- Job: join a stainless cover rack electrically to the ground socket of a bench unit, and keep the rack's two ends from pulling out of the plastic frame.
- Datum: lower edge of the frame's opening, at mid-length. X points into the frame, Y along the edge, Z up; mm.
- Rod ends and socket: they end flush with the opening's wall at X 0, Z 9.5, and are tapped M4. The rods lie at Y ±115.5, the socket at Y 0. The rod at +Y may stray 1.2 either way along Y.
- Frame: M4 threads in its underside at (10, ±106). The opening's wall is flat between Y ±124, and its lower edge has a 1 mm chamfer.
- Room: the deck's underside lies at Z 15; below the frame, a tray wall stands at X 31.
- The frame carries the rack's weight; the bar takes only the pull of the screws.
- 300 a year, indoors at 15 to 30 °C.

Three stainless ends in a plastic frame need a metal bridge, so I use one angle of 1.52 mm 304 sheet, laser cut and bent once. Bare stainless steel against stainless steel makes contact without a coating to scrape off.

- **Two legs:** the upright one lies against the opening's wall, where the M4 screws draw the rods and socket onto it. The other lies under the frame and is screwed up into it, so the bar stays put while the rack is fitted.
- **Size:** the upright leg is 14.5 mm high and ends 0.5 mm below the deck. A length of 246 mm leaves 1 mm at each end of the flat wall. The foot reaches 16 mm under the frame, well short of the tray.
- **Holes:** all are 4.5 mm, except at the straying rod. There a slot 6.9 mm long lets the screw move 1.2 mm each way, so the rod isn't forced into line.
- **Bend:** its inner radius is 1.6 mm, and the corners of the frame's 1 mm chamfer foul it by 1.6 − √(1.6² − 0.6²) = 0.12 mm. With that chamfer the two legs can't both lie flat, so I ask the frame's designer for one of 2 mm, whose corners meet the flat legs 2 − 1.6 = 0.4 mm beyond the bend.

CAD program (build123d, mm):

```python
"""Earth bar. An angle round the lower edge of the frame's opening. The origin is the middle of that opening, level with the frame's underside; the brief's datum lies at X 132. The rack's ends and the ground socket are screwed to it, steel on steel."""

from math import dist
from build123d import *

ON = (Align.CENTER, Align.CENTER, Align.MIN)
SIDES = (1, -1)
M4_CLEAR = 4.5
FRAME_T = 20
DECK_TOP = 84
FRAME_Z = DECK_TOP - FRAME_T
OPENING_W = 264
SHEET_T = 1.52
BEND_R = 1.6
RACK_Z = 73.5
RACK_Y = 115.5
RACK_START = OPENING_W / 2
RACK_BORES = (RACK_Y, -RACK_Y, 0)
RACK_FLOAT = 1.2  # the front bore locates the rack; slots let its rear end lie so far to either side
EARTH_BAR_L, EARTH_BAR_H, EARTH_BAR_FOOT, EARTH_BAR_SCREWS = 246, 14.5, 16, [(142, side * 106) for side in SIDES]


def outline(points, mode=Mode.ADD):
    """A polygon that faces up, whichever way round its points run."""
    area = sum(a[0] * b[1] - a[1] * b[0] for a, b in zip(points, [*points[1:], points[0]]))
    return Polygon(*(points if area > 0 else points[::-1]), align=None, mode=mode)


def near(vertices, points):
    return [v for v in vertices if any(dist((v.X, v.Y), p) < 0.01 for p in points)]


def rod(d, z0, z1, mode=Mode.ADD):
    with Locations((0, 0, min(z0, z1))):
        Cylinder(d / 2, abs(z1 - z0), align=ON, mode=mode)


def bore(d, z0, z1):
    rod(d, z0, z1, Mode.SUBTRACT)


def rack_slot(height):
    """The slot in the upright leg for the screw of the rack's rear end, the one at +Y."""
    with BuildSketch(Plane.YZ.offset(RACK_START)) as slot:
        with Locations((RACK_Y, RACK_Z - FRAME_Z)):
            SlotCenterToCenter(2 * RACK_FLOAT, height)
    return slot.sketch


with BuildPart() as bar:
    with BuildSketch(Plane.XZ) as section:
        heel, crook, toe = (RACK_START - SHEET_T, -SHEET_T), (RACK_START, 0), RACK_START + EARTH_BAR_FOOT
        outline([heel, (heel[0], EARTH_BAR_H), (RACK_START, EARTH_BAR_H), crook, (toe, 0), (toe, -SHEET_T)])
        fillet(near(section.vertices(), [crook]), BEND_R)
        fillet(near(section.vertices(), [heel]), BEND_R + SHEET_T)
    extrude(amount=EARTH_BAR_L / 2, both=True)
    with Locations(*EARTH_BAR_SCREWS):
        bore(M4_CLEAR, 0, -SHEET_T)
    with Locations(*[Location((RACK_START, y, RACK_Z - FRAME_Z), (0, 90, 0)) for y in RACK_BORES]):
        bore(M4_CLEAR, 0, -SHEET_T)
    extrude(rack_slot(M4_CLEAR), -SHEET_T, mode=Mode.SUBTRACT)

result = bar.part
```
